The tail caster of a robotic mower swivels on this pin. The pin also signals a lift: off the ground, the caster must fall 6 mm by its own weight.

Datum: underside of the lower bearing; z up, mm.

- Two 608 bearings, bore 8, lie at z=0 to 7 and 46 to 53. The pin slides and turns with their inner rings.
- The caster's fork is pressed on from below. Its boss runs from z=−17.5 to −3, bore about 7.9.
- On the ground, the mower's weight rests on the lower inner ring.
- A Hall switch sits beside the pin at z=59 to 62. A Ø5×5 magnet must be level with it on the ground and leave it on the drop.
- A 60 N side push at the wheel's foot, z=−76.
- Wet grass and grit.
- 100,000 a year.

Falling freely and not rusting come first, so the pin is 304 stainless steel with its shank ground to 7.97 mm, 0.03 mm under the bearings' bores.

A 12 mm collar, 3 mm thick, separates fork and bearing. It carries the mower's weight on the lower inner ring. At the top a groove for a standard retaining clip starts at z=59, 6 mm above the upper bearing, so the clip ends the drop.

The side push bends the pin most at the lower bearing: 60 N × 79.5 mm / 50 mm³ = 95 MPa, well within the steel's strength.

The pin ends at z=62.5 with a pocket 5.1 mm wide and 5 mm deep. The magnet is glued in there, beside the switch while the mower stands. The wall between pocket and clip groove is still 0.95 mm, and carries only the hanging caster.

Cold heading upsets the collar from wire, and the groove is rolled. Only the sliding shank is ground and the pocket drilled.

The part in FreeCAD (millimetres):

```python
"""Caster spindle. It slides in its bearings, and takes its magnet away from the Hall switch when the tail is lifted.

Here z = 0 is the lawn; the brief's datum, the underside of the lower bearing, lies at z = 76.
"""

import math
import FreeCAD as App
import Part
from FreeCAD import Vector

CASTER_DROP = 6
SKIRT_Z = 135
BEARING_Z = (76, SKIRT_Z - CASTER_DROP - 7)  # two 608 bearings, the upper one sunk by the caster's drop
FORK_BOSS = (58.5, 73)
SPINDLE_D = 8
SPINDLE_PLAY = 0.03
SPINDLE_TOP = SKIRT_Z + 3.5
COLLAR_D = 12
DROP_MAGNET = (5, 5)


def turned(*profile):
    """A solid of revolution about z, from (radius, z) corners."""
    points = [Vector(r, 0, z) for r, z in profile]
    face = Part.Face(Part.makePolygon(points + points[:1]))
    return face.revolve(Vector(0, 0, 0), Vector(0, 0, 1), 360)


def spindle_profile():
    r, slide, low, groove = SPINDLE_D / 2, (SPINDLE_D - SPINDLE_PLAY) / 2, BEARING_Z[0], SKIRT_Z
    return [(0, FORK_BOSS[0] + 1), (r - 0.6, FORK_BOSS[0] + 1), (r, FORK_BOSS[0] + 2), (r, FORK_BOSS[1]), (COLLAR_D / 2, FORK_BOSS[1]), (COLLAR_D / 2, low), (slide, low), (slide, groove), (3.5, groove), (3.5, groove + 0.95), (slide, groove + 0.95), (slide, SPINDLE_TOP - 0.5), (r - 0.5, SPINDLE_TOP), (0, SPINDLE_TOP)]


r, floor = DROP_MAGNET[0] / 2 + 0.05, SPINDLE_TOP - DROP_MAGNET[1]
spindle = turned(*spindle_profile())
spindle = spindle.cut(turned((0, floor - r * math.tan(math.radians(31))), (r, floor), (r, SPINDLE_TOP), (0, SPINDLE_TOP)))

result = spindle
Part.show(result)
```
